Job: hold a teach pendant on the side of a welding trolley, where it is read and used in place and lifted out with one hand.

The pendant is 298 wide without its side grip, 252 high and 42 thick, and weighs 1.6 kg. Take its lower edge as datum. The glass starts 15 above it, and the emergency stop sits 228 above it near one side. Someone may hit that button with 100 N, and the pendant must stay in.

Two upright plates, 4 thick and 200 apart, carry the cradle. Their edges lean 25° from the vertical, with the pendant's top toward the trolley, and touch the cradle's rear from 49 to 190 above the datum. People brush past this side. 200 a year.

A strip of 2 mm S235, 300 wide, is laser-cut and bent twice into a J. The inside gap is 43 mm, 1 mm more than the pendant. The lip is bent before the tall back, which would otherwise be in the way of the tool.

The back is 195 high, so the plates have their full length to weld to. A blow on the stop button lands 35 mm above the back's upper edge and tries to swing the pendant's foot out. The lip, about 173 mm below that edge, takes 100 × 35 / 173 = 20 N.

The lip is 22 high outside and 20 inside. It covers the lowest 5 mm of the glass, which I accept for the hold. With both ends open, only friction would hold the pendant endways: with a coefficient of 0.3 that is 0.3 × 16 × (cos 25° + sin 25°) = 6 N, and a passing hip could push it out. So the back has an ear at each end, bent forward. Tongues on the floor, 20 high, would hold only the foot: at the pendant's top edge 16 × cos 25° × 149 / (252 − 20) = 9 N would tip it over them.

The ears are 60 long, from 123 to 183 above the datum, and reach 30 forward inside. There are 306 between them, 5 more than the pendant with its grip, which stands out 3 mm. Pushed high or low, the pendant tilts about 4° and is then caught between the two. The cable leaves the other end 55 above the datum, well below the ear, so it can rise as the pendant is lifted over the lip. The ears are bent before the lip. The outer corners of strip and ears have a 4 mm radius and the edges are broken, as people pass close by.

The part in build123d (millimetres):

```python
"""Pendant cradle. y runs up along the back, which stands at -x, and z along the width from its middle.
y = 0 is the floor's underside, 2 below the pendant's lower edge."""

import math
from types import SimpleNamespace as Sizes
from build123d import *

EDGE_BREAK = 0.25  # brushed on the cut edges that hands meet
SHEET = 2
SHEET_CORNER = 4  # on what stands out where hands and legs pass
PENDANT_T = 42
CRADLE_W = 300
CRADLE_BACK = 195
CRADLE_LIP = 22
EAR_GAP = 306  # between the ears: 5 more than the pendant with its grip
EAR_REACH = 32  # outside, from the back's rear face
EAR_L, EAR_Y = 60, 155  # length along the back, and the height of its middle


def polar(r, angle):
    return (r * math.cos(math.radians(angle)), r * math.sin(math.radians(angle)))


def both(width, middle=0):
    return (middle - width / 2, middle + width / 2)


def walk(start, heading, steps, t):
    """Follows a bent strip's middle. A step is a length, or (degrees to the left, inside radius). Gives each step's two ends and headings."""
    at, legs = start, []
    for step in steps:
        if isinstance(step, tuple):
            angle, r = step[0], math.copysign(step[1] + t / 2, step[0])
            chord = polar(2 * r * math.sin(math.radians(angle / 2)), heading + angle / 2)
        else:
            angle, chord = 0, polar(step, heading)
        end = (at[0] + chord[0], at[1] + chord[1])
        legs.append((at, end, heading, heading + angle))
        at, heading = end, heading + angle
    return legs


def break_edges(sheet, t):
    """Breaks the cut edges along both faces of a sheet that thick."""
    sides = {}
    for face in sheet.faces():
        for edge in face.edges():
            sides.setdefault(edge, []).append(face.normal_at(edge @ 0.5))
    chamfer([edge for edge, normals in sides.items() if normals[0].dot(normals[-1]) < 0.5 and abs(edge.length - t) > 0.01], EDGE_BREAK)


def fold(strip, z0, z1, plane=Plane.XY, corner=0):
    """Extrudes the section of a bent strip. corner: the radius of the blank's four corners."""
    legs = walk(strip.start, strip.heading, strip.steps, strip.t)
    side = lambda at, heading, way: Vector(at) + Vector(polar(way * strip.t / 2, heading + 90))
    with BuildSketch(plane.offset(z0)) as sketch:
        with BuildLine():
            for way in (1, -1):
                for a, b, before, after in legs:
                    ends = side(a, before, way), side(b, after, way)
                    Line(*ends) if before == after else TangentArc(*ends, tangent=polar(1, before))
            Line(*(side(legs[0][0], legs[0][2], way) for way in (1, -1)))
            Line(*(side(legs[-1][1], legs[-1][3], way) for way in (1, -1)))
        make_face()
    solid = extrude(sketch.sketch, z1 - z0, dir=plane.z_dir)
    if corner:
        tips = [plane.from_local_coords((*at, z)) for at in (legs[0][0], legs[-1][1]) for z in (z0, z1)]
        fillet([solid.edges().sort_by_distance(tip)[0] for tip in tips], corner)


def channel(width, left, right, t, middle=0, r=None):
    """A U on its outer face, open toward +y: outside width and heights. A height of 0 leaves that leg off. r: the bends' inside radius, if not t."""
    r = r or t
    first = [left - t - r, (90, r)] if left else []
    last = [(90, r), right - t - r] if right else []
    floor = width - (t + r) * (bool(left) + bool(right))
    start = (middle - width / 2 + t / 2, left) if left else (middle - width / 2, t / 2)
    return Sizes(start=start, heading=-90 if left else 0, steps=[*first, floor, *last], t=t)


CRADLE = channel(PENDANT_T + 2 * SHEET + 1, CRADLE_BACK, CRADLE_LIP, SHEET)
EARS = channel(EAR_GAP + 2 * SHEET, EAR_REACH, EAR_REACH, SHEET)
REAR_FACE = Plane((-(PENDANT_T + 2 * SHEET + 1) / 2, 0, 0), x_dir=(0, 0, 1), z_dir=(0, 1, 0))  # its y runs forward, its z up the back

with BuildPart() as ears:  # both, with the band of the back that joins them
    fold(EARS, *both(EAR_L, EAR_Y), REAR_FACE, SHEET_CORNER)
    break_edges(ears, SHEET)

with BuildPart() as cradle:
    fold(CRADLE, *both(CRADLE_W), corner=SHEET_CORNER)
    break_edges(cradle, SHEET)
    add(ears.part)

result = cradle.part
```
